A rack of 600 kg rests on this load face of a warehouse robot, possibly only at the two ends of its length and with its centre 100 mm off the middle. It needs at least 800 x 500 mm of support. The part is carried by a flat ring centred on the robot's vertical axis, 540 mm outside and 340 mm inside. The ring has eight M8 threads on a 510 mm circle. Eight cap screw heads, 13 mm across and 8 high, stand up from it on a 420 mm circle. Both patterns start on the long axis.

A camera looks up through the ring's bore, which must stay open. The part must stay within the robot's plan of 950 x 650 mm, and its top at most 15 mm above the ring. People handle its edges. Output is 400 a year.

I use one flat plate of S235, laser-cut, 900 x 560 mm, with bowed ends and 105 mm corners. At 10 mm thick it swallows the 8 mm screw heads in eight 20 mm holes and stays under the height limit.

The corners miss the 800 x 500 mm of support: 400 mm from the middle the plate is only 483 mm wide. Their radius must come down from 105 to 60 mm, which makes it 509 mm there and leaves the length and width as they are.

The ends overhang the ring by 450 - 270 = 180 mm. With the rack 100 mm off the middle, one end takes 61 % of it, and 3.6 kN x 180 mm = 650 Nm. Even if only half the width works, that is about 139 MPa, against a yield of 235. The plate weighs about 30 kg, which is the price of a plain, stiff part.

A 340 mm opening leaves the camera's view free. Eight countersunk M8 screws keep the load face flat, four of them in shallow 34 mm recesses. A 2 mm deep pocket takes a label. The rim and the opening are chamfered 1 mm for hands, and the plate is powder-coated.

The part in build123d (millimetres):

```python
"""Platform."""

import math
from collections import namedtuple
from build123d import *

HALF_L, HALF_W, BOW_R, CORNER_R = 465, 315, 700, 115
WINDOW_R = 3.5
PLATFORM = (900, 560)
PLATFORM_T = 10
PLATFORM_R = 105
EDGE_BREAK = 1
DEBURR = 0.4  # the chamfer on cut edges that a hand meets
OPENING_D, RING_CIRCLE, PLATFORM_CIRCLE, HEAD_HOLE, RECESS = 340, 420, 510, 20, (34, 3)
LABEL_X, LABEL = 328, (60, 88, 2)
SIDES = (-1, 1)
Z = Vector(0, 0, 1)
BASE = (Align.CENTER, Align.CENTER, Align.MIN)
CUT = Mode.SUBTRACT
PITCH = {3: 0.5, 4: 0.7, 5: 0.8, 6: 1, 8: 1.25, 10: 1.5, 12: 1.75, 16: 2}
Bore = namedtuple("Bore", "at along d depth how through sink pitch broken", defaults=("drill", True, None, None, False))


def polar(r, degrees, about=(0, 0)):
    return about[0] + r * math.cos(math.radians(degrees)), about[1] + r * math.sin(math.radians(degrees))


def level(z):
    return Plane.XY.offset(z)


def rod(at, along, d, length, mode=Mode.ADD):
    with Locations(Plane(at, z_dir=along)):
        Cylinder(d / 2, length, align=BASE, mode=mode)


def rounded(plane, w, h, r, at=(0, 0)):
    with BuildSketch(plane) as s:
        with Locations(at):
            if 2 * r < min(w, h) - 0.001:
                RectangleRounded(w, h, r)
            elif w == h:
                Circle(w / 2)
            else:
                SlotOverall(max(w, h), min(w, h), rotation=90 * (h > w))
    return s.sketch


def bowed(z, inset=0, half_l=HALF_L, half_w=HALF_W, corner=CORNER_R):
    """The platform's plan: straight sides, bowed ends, round corners."""
    bow_x, cy = BOW_R - half_l, half_w - corner
    turn = math.degrees(math.asin(cy / (BOW_R - corner)))
    centre = polar(BOW_R - corner, turn, (-bow_x, 0))
    a, m, b = (polar(corner - inset, t, centre) for t in (turn, (turn + 90) / 2, 90))
    with BuildSketch(level(z)) as s:
        with BuildLine():
            for i in SIDES:
                ThreePointArc((i * a[0], -a[1]), (i * (half_l - inset), 0), (i * a[0], a[1]))
                Line((-b[0], i * b[1]), (b[0], i * b[1]))
                for k in SIDES:
                    ThreePointArc(*[(i * x, k * y) for x, y in (a, m, b)])
        make_face()
    return s.sketch


def broken_d(bore):
    return (bore.sink[0] if bore.sink else bore.d) + 2 * DEBURR


def machine(bores):
    tools = []
    for b in bores:
        mouth = Plane(b.at, z_dir=b.along)
        tools.append(Solid.make_cylinder(b.d / 2, b.depth + 1 + b.through, mouth.offset(-1)))
        if b.how == "tap" and not b.through:
            tools.append(Solid.make_cylinder((b.d - PITCH[b.d]) / 2, b.depth + 2 * PITCH[b.d], mouth))
        if b.how == "ream" and not b.through:
            tools.append(Solid.make_cone(b.d / 2 - 0.1, 0.05, 0.3 * (b.d - 0.3), mouth.offset(b.depth)))
        if isinstance(b.sink, tuple):
            tools.append(Solid.make_cylinder(b.sink[0] / 2, b.sink[1] + 2, mouth.offset(-2)))
        elif b.sink:
            tools.append(Solid.make_cone(b.sink / 2, 1, b.sink / 2 - 1, mouth))
        if b.broken:
            tools.append(Solid.make_cone(broken_d(b) / 2, broken_d(b) / 2 - 1, 1, mouth))
    add(tools, mode=CUT)


def circle_of(d, count, first=0, about=(0, 0)):
    return [polar(d / 2, first + 360 * k / count, about) for k in range(count)]


PLATFORM_HOLES = [*[Bore((*at, PLATFORM_T), -Z, HEAD_HOLE, PLATFORM_T, broken=True) for at in circle_of(RING_CIRCLE, 8)],
                  *[Bore((*at, PLATFORM_T), -Z, *RECESS, "mill", False, broken=True) for at in circle_of(PLATFORM_CIRCLE, 4)]]
PLATFORM_SCREWS = [Bore((*at, PLATFORM_T - RECESS[1] * (k % 2 == 0)), -Z, 9, PLATFORM_T - RECESS[1] * (k % 2 == 0), sink=18) for k, at in enumerate(circle_of(PLATFORM_CIRCLE, 8))]


def platform_plan():
    return bowed(0, 0, PLATFORM[0] / 2, PLATFORM[1] / 2, PLATFORM_R)


with BuildPart() as p:
    extrude(platform_plan(), PLATFORM_T)
    rod((0, 0, 0), Z, OPENING_D, PLATFORM_T, CUT)
    chamfer(p.edges().filter_by(Plane.XY), EDGE_BREAK)
    extrude(rounded(level(PLATFORM_T), *LABEL[:2], WINDOW_R, (LABEL_X, 0)), -LABEL[2], mode=CUT)
    chamfer(p.edges(Select.LAST).group_by(Axis.Z)[-1], DEBURR)
    machine(PLATFORM_HOLES + PLATFORM_SCREWS)

result = p.part
```
